A robot's scrubbing roller rises and falls 20 mm on an upright 8 mm stainless rod, in water and detergent and without grease. The rod runs through a moulded tower with an 11 mm bore and flat ends 74 mm apart; one of these bushes goes into each end, 6,000 a year in all. With the roller on the floor, the rod's tip, chamfered 0.8 mm, is level with the tower's lower end; over a dip the roller and tower drop up to 3 mm more. If the roller snags on a sill, 170 N pushes it at floor level, 25 mm below the tower's lower end. On the upper end a coil spring, 12.6 mm outside, presses down with up to 20 N.

Acetal runs dry on stainless steel and hardly swells in water, so the bush needs no lubricant. It is turned from bar.

The outside is 11.08 mm, a light press fit in the 11 mm bore, with a tapered lead-in. The bore is 8.2 mm. The press closes it slightly, and it still has to slide on the 8 mm rod.

A flange, 14 mm across and 1 mm thick, sets the depth. On the upper end it is also the spring's seat, and is wider than the 12.6 mm spring, so the wire does not dig into the moulded tower.

The bush is 10 mm long overall, but over a dip the rod's full diameter reaches only 5.2 mm into the lower one. The middle of that length is about 64 mm below the upper bush's middle, and the snag load acts about 31 mm below it, so the lower bush takes 170 × (1 + 31/64) = 252 N. Over 8 × 5.2 mm that is 6 MPa, still low for acetal.

The part in build123d (millimetres):

```python
"""Tower bush."""

from build123d import *

ROD_D = 8
TOWER_BORE = 11


def point(axis, u, v, w):
    return Vector(*{"z": (u, v, w), "x": (w, u, v), "y": (u, w, v)}[axis])


def turned(profile, u=0.0, v=0.0, axis="z"):
    """A profile of (radius, w) revolved about the axis through (u, v)."""
    return Solid.revolve(Face(Wire.make_polygon([point(axis, u + r, v, w) for r, w in profile])), 360, Axis(point(axis, u, v, 0), point(axis, 0, 0, 1)))


def grow(*features):
    add(list(features))


BUSH_FLANGE, BUSH_LENGTH, BUSH_BORES = (14, 1), 10, (ROD_D + 0.2, ROD_D + 0.8)      # flange's diameter and thickness; overall length; bores: this bush's, and a looser one for a second rod, not used here


def tower_bush_profile(bore):
    r, (flange, thick) = TOWER_BORE / 2 + 0.04, BUSH_FLANGE
    return [(bore / 2, thick - BUSH_LENGTH), (r - 0.4, thick - BUSH_LENGTH), (r, thick - BUSH_LENGTH + 0.8), (r, 0), (flange / 2, 0), (flange / 2, thick), (bore / 2, thick)]


with BuildPart() as part:
    grow(turned(tower_bush_profile(BUSH_BORES[0])))

result = part.part
```
